Two ink cartridges ride across a disc in this carriage. Datum: carriage centre x = 0, disc line y = 0, table z = 0.

- Cartridges: 32.2 mm wide, centred at x = ±17.8, underside z = 150, top 183, rear face y = 117, each with a print head 23 mm wide below it, y = 88 to 114, down to z = 134.3. They slide out forwards. Contacts, 21 x 11 mm, reach them from behind at z = 170.
- A leaf spring beside each cartridge is screwed on at x = ±38.5, y = 124, z = 166.5, reaches 33 mm forward and presses it inward.
- Rod: 8 mm, at y = 128, z = 148.5, with two flanged bushes, 11 mm outside. A second carriage's bush starts at x = 10.3.
- Belt: 6 mm wide, 2 mm tooth pitch, at y = 144.2, teeth down from z = 157.6; 12 N peak.
- A guide shoe screws on top at z = 207.4, x = -7 and 23, y = 120.
- A circuit board screws to the rear at y = 124, x = ±27, z = 184.
- Cartridge lids swing on a 3 mm pin at y = 111.5, z = 189, press the cartridges down at y = 74 and catch under the front ends of the carriage's ledges, y = 60.4, z = 148. A spring lifts each lid; its 0.5 mm leg enters the back wall at x = -5.2 and 30.4, z = 191.1.
- 3,000 a year.

Print alignment depends on where the cartridges sit relative to the rod, so one PC-ABS moulding holds both. The bush seats are drilled and reamed in line afterwards; the pin's holes and the pilot holes for the shoe and the leaf springs are drilled too.

Three walls, 2.8 mm thick at the back, form two bays 32.8 mm wide. Two ribs on each face of the middle wall stand 0.3 mm proud at the back and, as the wall thins, 0.6 mm at their front ends. The outer springs reach in through slots and press both cartridges against these ribs, so the play left at the outer walls, 0.3 mm at the back and 0.6 mm level with the ribs' front ends, does not reach the print. The ribs' flanks have draft, but their crests stay straight. The seats below are level too.

The second carriage limits the right bush, so the bearing ears start at x = -37 and 4.5 mm. The bushes span 48.5 mm over their flanges. The belt lies in a slot with seven grooves: 12 N gives 1.7 N a tooth. The back wall rises to carry the shoe and has windows for the contacts.

The part in CadQuery (millimetres):

```python
"""Print carriage. Its centre lies at x = -25 here: add 25 to get the brief's x; y and z are the same."""

import math
import cadquery as cq

LEAST_DRAFT = 0.52
SMALL_PILOT = 1.7
ROD_Y = 128
ROD_Z = 148.5
BUSH_SEAT = 10.95
TRACK_TOP = 206.4
BELT_Y = 144.2
BELT_Z = 151.5
BELT_PITCH = 2
PULLEY_R = 6.1
BELT_W = 6
TOOTH_H, BELT_SLOT, BELT_CLAMP = 0.75, 0.75, (-33, -18)
CARRIAGE_X, CARRIAGE_HALF, CARRIAGE_WALL = -25, 37, 2.8
CARTRIDGE_X = [CARRIAGE_X + s * (CARRIAGE_HALF - CARRIAGE_WALL / 2) / 2 for s in (-1, 1)]
CARTRIDGE_Y = 60.4
CARRIAGE_BACK = 117
CARTRIDGE_Z = 150
CLIP_PIN = (111.5, 189)
PIN_SEAT = 3.1
SHOE_Z, SHOE_SCREWS = TRACK_TOP + 1, [(-32, 120), (-2, 120)]
HEAD_BOARD_Y = 124
HEAD_BOARD_SCREWS = [(CARRIAGE_X + s * 27, 184) for s in (1, -1)]
CONTACT_Z = 170
CARTRIDGE_W, DATUM_Y, DATUM_Z, BUSH_EARS, EAR_T = 32.2, 80, (153, 173), (CARRIAGE_X - CARRIAGE_HALF, -20.5), 4
PAD_Y = 74
LID_WIRE = 0.5
LID_COIL_R = 2.1
LID_COIL_X = 12.6
LEAF_W = 8
LEAF_REACH = 4.6
LEAF_LUG = 4.3
LEAF_HEEL = 4.5
LEAF_FOOT = 5.5
HEAD_LEAF = (124, 166.5)


def plan(z=0.0):
    """Sketch plane in x and y; depths run up."""
    return cq.Workplane("XY", origin=(0, 0, z))


def side(x=0.0):
    """Sketch plane in y and z; depths run to the right."""
    return cq.Workplane("YZ", origin=(x, 0, 0))


def front(y=0.0):
    """Sketch plane in x and z; depths run to the front."""
    return cq.Workplane("XZ", origin=(0, y, 0))


def rect(a0, a1, b0, b1):
    return [(a0, b0), (a1, b0), (a1, b1), (a0, b1)]


def around(at, width, height):
    return rect(at[0] - width / 2, at[0] + width / 2, at[1] - height / 2, at[1] + height / 2)


def prism(plane, corners, depth, taper=0.0):
    """Extrudes a convex outline; it narrows by taper degrees as it goes."""
    if taper < 0:  # drawn at its wide far end and extruded back
        spread = abs(depth) * math.tan(math.radians(-taper))
        far = plane.workplane(offset=depth).polyline(corners).close()
        return far.offset2D(spread, "intersection").extrude(-depth, taper=-taper)
    return plane.polyline(corners).close().extrude(depth, taper=taper)


def pegs(plane, centres, d, depth, taper):
    """Round bosses of diameter d on the plane, narrowing by taper degrees."""
    tip = d / 2 - abs(depth) * math.tan(math.radians(taper))
    peg = cq.Solid.makeCone(d / 2, tip, abs(depth), cq.Vector(0, 0, 0), cq.Vector(0, 0, math.copysign(1, depth)))
    return plane.pushPoints(centres).eachpoint(lambda loc: peg.moved(loc), True)


def holes(plane, centres, d, depth):
    return plane.pushPoints(centres).circle(d / 2).extrude(depth)


def leaf_faces():
    """Where the foot of each cartridge's side spring lies, and on which side of the carriage."""
    return [(x + s * (CARTRIDGE_W / 2 + LEAF_REACH), s) for x, s in zip(CARTRIDGE_X, (-1, 1))]


x0, x1, back = CARRIAGE_X - CARRIAGE_HALF, CARRIAGE_X + CARRIAGE_HALF, CARRIAGE_BACK + 2.5
w, floor, top = CARRIAGE_WALL, CARTRIDGE_Z - 2.4, 194
clamp_z = BELT_Z + PULLEY_R
reach = CARRIAGE_BACK - CARTRIDGE_Y

# walls, with ledges under the cartridges
cradle = cq.Workplane("XY")
for x, left, right in ((x0, 0, 4.6), (CARRIAGE_X - w / 2, 4.6, 4.6), (x1 - w, 4.6, 0)):
    cradle = cradle.union(prism(front(CARRIAGE_BACK), rect(x, x + w, floor, top), reach, LEAST_DRAFT))
    cradle = cradle.union(prism(front(CARRIAGE_BACK), rect(x - left, x + w + right, floor, CARTRIDGE_Z), reach, LEAST_DRAFT))
datum = CARTRIDGE_X[1] - CARTRIDGE_W / 2 - CARRIAGE_X
for z in DATUM_Z:  # datum ribs of both cartridges: their flanks have draft, their crests none
    rib = [(DATUM_Y, z - 0.2), (CARRIAGE_BACK, z - 0.55), (CARRIAGE_BACK, z + 0.55), (DATUM_Y, z + 0.2)]
    cradle = cradle.union(prism(side(CARRIAGE_X - datum), rib, 2 * datum))
for x in [x + s * (CARTRIDGE_W / 2 - 2.4) for x in CARTRIDGE_X for s in (1, -1)]:  # their level seats
    seat = [(x - 0.15, PAD_Y - 3), (x + 0.15, PAD_Y - 3), (x + 0.6, CARRIAGE_BACK), (x - 0.6, CARRIAGE_BACK)]
    cradle = cradle.union(prism(plan(CARTRIDGE_Z), seat, -1))
for x in (x0, x1):  # the side springs reach in through these slots
    cradle = cradle.cut(prism(front(CARRIAGE_BACK - 1.5), around((x, HEAD_LEAF[1]), 2 * w + 0.4, LEAF_W + 0.2), reach, -LEAST_DRAFT))
cradle = cradle.cut(prism(side(-80), [(50, CARTRIDGE_Z + 3), (66, 176), (100, 184), (106, 195), (50, 195)], 120))

carriage = (
    front(back)
    .polyline([(x0, floor), (x1, floor), (x1, SHOE_Z), (-39, SHOE_Z), (-39, 202), (-50, 202), (-50, top), (x0, top)])
    .close()
    .extrude(2.5)
    .union(cradle)
)
for face, s in leaf_faces():  # lugs of the side springs
    lug = around((face - s * LEAF_LUG / 2, HEAD_LEAF[1]), LEAF_LUG + 0.08, LEAF_W)
    carriage = carriage.union(prism(front(HEAD_LEAF[0] - LEAF_FOOT), lug, -LEAF_FOOT - LEAF_HEEL, LEAST_DRAFT))
for x in BUSH_EARS:
    profile = (
        side(x)
        .moveTo(back - 1, ROD_Z - 8.6)
        .lineTo(ROD_Y, ROD_Z - 8.5)
        .threePointArc((ROD_Y + 6, ROD_Z - 6), (ROD_Y + 8.5, ROD_Z))
        .lineTo(ROD_Y + 7, 157)
        .lineTo(back - 1, 158)
        .close()
        .extrude(EAR_T)
    )
    ear = prism(front(back - 1), rect(x, x + EAR_T, ROD_Z - 9, 159), -18.5, LEAST_DRAFT).intersect(profile)
    carriage = carriage.union(ear)

# belt clamp
carriage = carriage.union(
    prism(front(back), rect(*BELT_CLAMP, clamp_z - 2.4, clamp_z + BELT_SLOT + 2), back - BELT_Y - BELT_W / 2 - 0.5, LEAST_DRAFT)
)
# a slot for the belt's backing, with grooves under it for its teeth
start, end = BELT_CLAMP[0] - 0.5, BELT_CLAMP[1] + 0.5
slot_y = BELT_Y - BELT_W / 2 - 0.2
carriage = carriage.cut(prism(front(slot_y), rect(start, end, clamp_z, clamp_z + BELT_SLOT), -7, -LEAST_DRAFT))
for k in range(int((end - start - 2) / BELT_PITCH)):
    a = start + 2 + BELT_PITCH * k
    # the flanks run on 0.3 into the slot
    groove = [(a - 0.75, clamp_z + 0.3), (a - 0.4, clamp_z - TOOTH_H), (a + 0.4, clamp_z - TOOTH_H), (a + 0.75, clamp_z + 0.3)]
    carriage = carriage.cut(prism(front(slot_y), groove, -7, -LEAST_DRAFT))

for x, y in SHOE_SCREWS:
    carriage = carriage.union(prism(front(back), rect(x - 2.2, x + 2.2, SHOE_Z - 9, SHOE_Z), -3, 1))
carriage = carriage.union(pegs(front(back), HEAD_BOARD_SCREWS, 4.6, back - HEAD_BOARD_Y, 1))
# cored holes for tapping screws, with a lead-in
carriage = carriage.cut(pegs(front(HEAD_BOARD_Y), HEAD_BOARD_SCREWS, SMALL_PILOT, HEAD_BOARD_Y - CARRIAGE_BACK, LEAST_DRAFT))
carriage = carriage.cut(pegs(front(HEAD_BOARD_Y), HEAD_BOARD_SCREWS, SMALL_PILOT + 0.8, 0.5, 45))
for x in CARTRIDGE_X:  # windows for the contacts
    carriage = carriage.cut(front(back).moveTo(x, CONTACT_Z).rect(22, 12).extrude(2.5).edges("|Y").fillet(1))
    carriage = carriage.cut(holes(front(back), [(x + LID_COIL_X, CLIP_PIN[1] + LID_COIL_R + LID_WIRE / 2 - 0.7)], 1.4, 2.5))  # takes the lid spring's leg

carriage = carriage.cut(holes(side(-80), [(ROD_Y, ROD_Z)], BUSH_SEAT, 120))
carriage = carriage.cut(holes(side(-80), [CLIP_PIN], PIN_SEAT, 120))
carriage = carriage.cut(holes(plan(SHOE_Z), SHOE_SCREWS, SMALL_PILOT, -7))
for face, s in leaf_faces():
    carriage = carriage.cut(holes(side(face + s), [HEAD_LEAF], SMALL_PILOT, -s * (LEAF_LUG + 2)))

result = carriage
```
